A bed actuator's 22 mm aluminium rod needs an end piece for a 10 mm cross pin, carrying 6000 N push and 4000 N pull. The pin crosses a yoke that is 24 mm wide inside and has its floor 15 mm past the pin. The rod's end has an M20x1.5 internal thread, 17 mm deep. Measured from the rod's end face, a screw head 12 mm across comes up inside to 9.2 mm when the rod is fully in, and a guide 17.6 mm across behind it to 14 mm. The pin must end up parallel to another at the far end of the actuator, wherever the thread happens to stop. It is in view and gets wiped and sprayed; 50,000 are made a year.

Pin and thread both want steel, and the shape is round, so it is turned from free-cutting 11SMnPb30, cross-drilled and chromed against cleaning water.

The body is 21.5 mm across and fits the yoke. The 10.2 mm hole lies 23.5 mm from the shoulder and 11.5 mm from the rounded end, clear of the yoke's floor. Its edges are countersunk to lead the pin in, which leaves 17.7 mm of bearing length: 6000 / (10 × 17.7) = 34 MPa.

The M20x1.5 stub is 13 mm long with a relief at the shoulder. To set the hole parallel, the eye is run home and turned back by up to half a turn, then locked with adhesive, so the thread carries the push and not the shoulder. A recess in the stub, 13 mm across and 5 mm deep, clears the screw head by at least 1.2 mm endways and by 0.5 mm all round. The stub's end stays at least 1 mm short of the guide.

The model, in FreeCAD:

```python
"""Rod eye."""

import FreeCAD as App
import Part
from FreeCAD import Vector

PIN_D = 10.2  # for 10 mm clevis pins
EYE_D = 21.5
EYE_L = 35
EYE_HOLE_AT = 23.5
EYE_ROUND = 2.5
EYE_SINK_D = 14
ROD_THREAD_D = 20
THREAD_RELIEF = (18, 2.5)
EYE_THREAD_L, EYE_RECESS = 13, (13, 5)  # the recess clears the screw head inside the rod


def turned(points):
    """A solid of revolution about z from (diameter, z) corners."""
    corners = [Vector(d / 2, 0, z) for d, z in points]
    profile = Part.Face(Part.makePolygon(corners + corners[:1]))
    return profile.revolve(Vector(0, 0, 0), Vector(0, 0, 1), 360)


(relief_d, relief_w), (recess_d, recess_l) = THREAD_RELIEF, EYE_RECESS
blank = turned([
    (0, recess_l - EYE_THREAD_L),
    (recess_d, recess_l - EYE_THREAD_L),
    (recess_d, -EYE_THREAD_L),
    (ROD_THREAD_D - 2, -EYE_THREAD_L),
    (ROD_THREAD_D, 1 - EYE_THREAD_L),
    (ROD_THREAD_D, -relief_w),
    (relief_d, -relief_w),
    (relief_d, 0),
    (EYE_D - 0.6, 0),
    (EYE_D, 0.3),
    (EYE_D, EYE_L),
    (0, EYE_L),
])

top_edges = [e for e in blank.Edges if e.BoundBox.ZMin > EYE_L - 0.01]
eye = blank.makeFillet(EYE_ROUND, top_edges)
eye = eye.cut(
    Part.makeCylinder(
        PIN_D / 2, EYE_D + 2, Vector(-EYE_D / 2 - 1, 0, EYE_HOLE_AT), Vector(1, 0, 0)
    )
)
for side in (1, -1):
    # 90 degree countersink, as deep as its radius
    sink = Part.makeCone(
        EYE_SINK_D / 2,
        0,
        EYE_SINK_D / 2,
        Vector(side * EYE_D / 2, 0, EYE_HOLE_AT),
        Vector(-side, 0, 0),
    )
    eye = eye.cut(sink)

result = eye
Part.show(result)
```
